- Holds one side screw of a drone's top hatch. One lug stands on each side of the fuselage.
- Datum: the fuselage's centre line on top of a flat metal flange; y outward, z up.
- The lug is bonded to the flange, which reaches to y = 148.9.
- The hatch's inner face curves over it: y = 149 at z = 0, 141 at z = 22. It is straight along the fuselage here.
- The M4 thumb screw, 8 mm long, enters square to the hatch. Its axis crosses the hatch's outer face at y = 145.8, z = 14 and points 22° above horizontal. The hatch is 1 mm thick.
- A 3 mm sponge cord runs along the flange at y = 148.
- Pull: about 50 N from air load. Opened before most flights.
- 120 a year.

The screw comes in at 22° through a curved face, which would need awkward set-ups on a mill. Nylon powder printing gives it directly, and at 120 a year needs no tool.

The lug is 24 mm long, about 20 mm wide and 22 mm high. Its outer face follows the hatch with 0.1 mm of gap, so the screw draws the thin hatch against a full backing. A threaded insert is melted into a 5.6 mm hole, because bare nylon would wear out under daily use. The hole is 8 mm deep, for the 6 mm insert and the screw's end. A 5 mm hole would be about 0.6 mm too tight for the usual M4 insert.

A 3 mm high recess along the outer foot lets the seal run past unbroken. The foot is still 18 mm wide. Fifty newtons at 14 mm height give it about 0.5 MPa at the glue's edge. Being symmetrical in length, the same lug fits both sides.

The model, in CadQuery:

```python
"""Hatch lug. It stands on the left flange, whose top lies at z = 560 here, with x = 0 at its screw."""

import math
import cadquery as cq

LEFT = 1
INSERT_LENGTH = {3: 4, 4: 6}
RIM = 560
BELLY = 332
HULL_HALF = 150
NOSE_X, HULL_FRONT, HULL_REAR, HULL_END = 716, 400, -415, -620
HATCH_WALL = 1
DOME_SINK = 15
HATCH_SCREW_X = 245
HATCH_SCREW_Z = 574
RIM_SEAL = 3
SEAL_SQUEEZE = 0.27


def sin(angle):
    return math.sin(math.radians(angle))


def cos(angle):
    return math.cos(math.radians(angle))


def seat(at, axis):
    """A place whose z points along axis."""
    return cq.Location(cq.Plane(origin=at, normal=axis))


def hull(x):
    """Half width at the rim, depth and corner radius of the fuselage's lower shell."""
    nose = (max(x - HULL_FRONT, 0) / (NOSE_X - HULL_FRONT)) ** 2
    tail = (max(HULL_REAR - x, 0) / (HULL_REAR - HULL_END)) ** 2
    return HULL_HALF - 20 * nose - 80 * tail, RIM - BELLY - 120 * tail, 45 - 15 * nose - 10 * tail


def dome(x):
    """Half width and height of the hatch."""
    return hull(x)[0], 92 - (5 * ((200 - x) / 160) ** 2 if x < 200 else 64 * ((x - 200) / (NOSE_X - 200)) ** 3)


def moved_in(line, x, inset):
    """A line's half width and depth at x, moved inward square to the skin."""
    return [v - inset * math.hypot(1, (w - v) / 0.01) for v, w in zip(line(x)[:2], line(x + 0.01))]


def dome_axes(x, inset=0):
    """Semi-axes of the hatch's section, an ellipse whose centre lies under the rim to give it draft."""
    half, height = dome(x)
    inner_half, inner_height = moved_in(dome, x, inset)
    return half / math.sqrt(1 - (DOME_SINK / (height + DOME_SINK)) ** 2) - half + inner_half, inner_height + DOME_SINK


def hatch_screw(hand):
    """Seat of a side screw on the hatch."""
    a, b = dome_axes(HATCH_SCREW_X)
    t = math.degrees(math.asin((HATCH_SCREW_Z - RIM + DOME_SINK) / b))
    return seat((HATCH_SCREW_X, hand * a * cos(t), HATCH_SCREW_Z), (0, hand * b * cos(t), a * sin(t)))


def rim_seal_y(x):
    """Middle of the sponge cord: it lies on the flange, and the hatch's flank squeezes it."""
    a, b = dome_axes(x, HATCH_WALL)
    return a * math.sqrt(1 - ((DOME_SINK + RIM_SEAL / 2) / b) ** 2) - RIM_SEAL * (0.5 - SEAL_SQUEEZE)


place = cq.Location((-HATCH_SCREW_X, 0, 0)) * hatch_screw(LEFT) * cq.Location((0, 0, -HATCH_WALL - 0.1))
seal_y = rim_seal_y(HATCH_SCREW_X) - RIM_SEAL / 2

block = cq.Workplane("YZ", origin=(0, HULL_HALF - 22, RIM)).rect(22, 22, centered=False).extrude(12)
seal = cq.Workplane("YZ", origin=(0, seal_y, RIM)).rect(HULL_HALF - seal_y, RIM_SEAL, centered=False).extrude(12)
bore = (
    cq.Workplane(cq.Plane(place))
    .workplane(offset=1)
    .circle(5.6 / 2)
    .extrude(-(INSERT_LENGTH[4] + 3))
)  # for the usual M4 insert

lug = (
    cq.Workplane("YZ", origin=(0, 0, RIM - DOME_SINK))
    .ellipse(*dome_axes(HATCH_SCREW_X, HATCH_WALL + 0.1))
    .extrude(12)
    .intersect(block)
    .cut(seal)
    .mirror("YZ", union=True)
    .cut(bore)
)

result = lug
```
